One end of a folded sheet hood over a servo motor has to be closed, where the drive passes out through it. From the drive's axis and the table's top, the inside of the hood's skin runs from y -180 at the table up to -121.6 at a height of 218 mm, across to y 110, and straight down; its folds have an inside radius of 1.9 mm. A round neck, 70 mm in diameter, crosses at a height of 75 mm, and two M8 push screws cross at y ±80, 17 mm high. The hood is lifted straight up with all of these in place. Outside this end, 0.5 mm from it, a separate sheet cap stands on the table over the drive; it is 202 mm wide and 132 mm high inside, centred on the drive's axis, and also stays in place. With that cap, the part keeps off overspray; it carries no load. Sixty are needed a year.

With no load to carry, this is a flat sheet that fills the hood's end. I laser cut it from 1.9 mm DC01. Its outline follows the inside of the skin, and its two upper corners have the folds' 1.9 mm radius, so the weld has no gap to bridge.

Because the hood lifts straight up, every opening must run down to the lower edge. One is 104 mm wide and 126 mm high, which leaves 17 mm beside the neck and 16 mm above it. A second, 180 mm wide and 30 mm high, clears the push screws by 6 mm at the sides. Together they make a stepped arch with 7 mm corner radii. Above it 92 mm of sheet remains to hold the two sides together. The cap outside covers the arch, and reaches 11 mm past it at each side and 6 mm above.

It is powder coated with the hood.

CAD program (build123d, mm):

```python
"""Right cheek, drawn flat: x runs along the brief's y, with the drive's axis at x = 480; y is the height above the table's top."""

import math
from build123d import *

THIN = 1.9
END_R = 7
DRIVE_Y = 480
HOOD_H = 218
HOOD_FRONT = 300
HOOD_BACK = 590
HOOD_LEAN = 15
HOOD_TOP_Y = HOOD_FRONT + HOOD_H * math.tan(math.radians(HOOD_LEAN))
NECK_WAYS = ((104, 126), (180, 30))  # width and height: over the reducer's neck and the push screws
HOOD_LINE = [(HOOD_FRONT, 0), (HOOD_TOP_Y, HOOD_H), (HOOD_BACK, HOOD_H), (HOOD_BACK, 0)]


def cheek_outline():
    with BuildSketch() as outline:
        Polygon(*HOOD_LINE[::-1], align=None)
        fillet(outline.vertices().group_by(Axis.Y)[-1], THIN)
    return outline.sketch


with BuildPart() as cheek:
    with BuildSketch():
        add(cheek_outline())
        with Locations((DRIVE_Y, 0)):
            for width, height in NECK_WAYS:
                RectangleRounded(width, 2 * height, END_R, mode=Mode.SUBTRACT)
    extrude(amount=THIN)

result = cheek.part
```
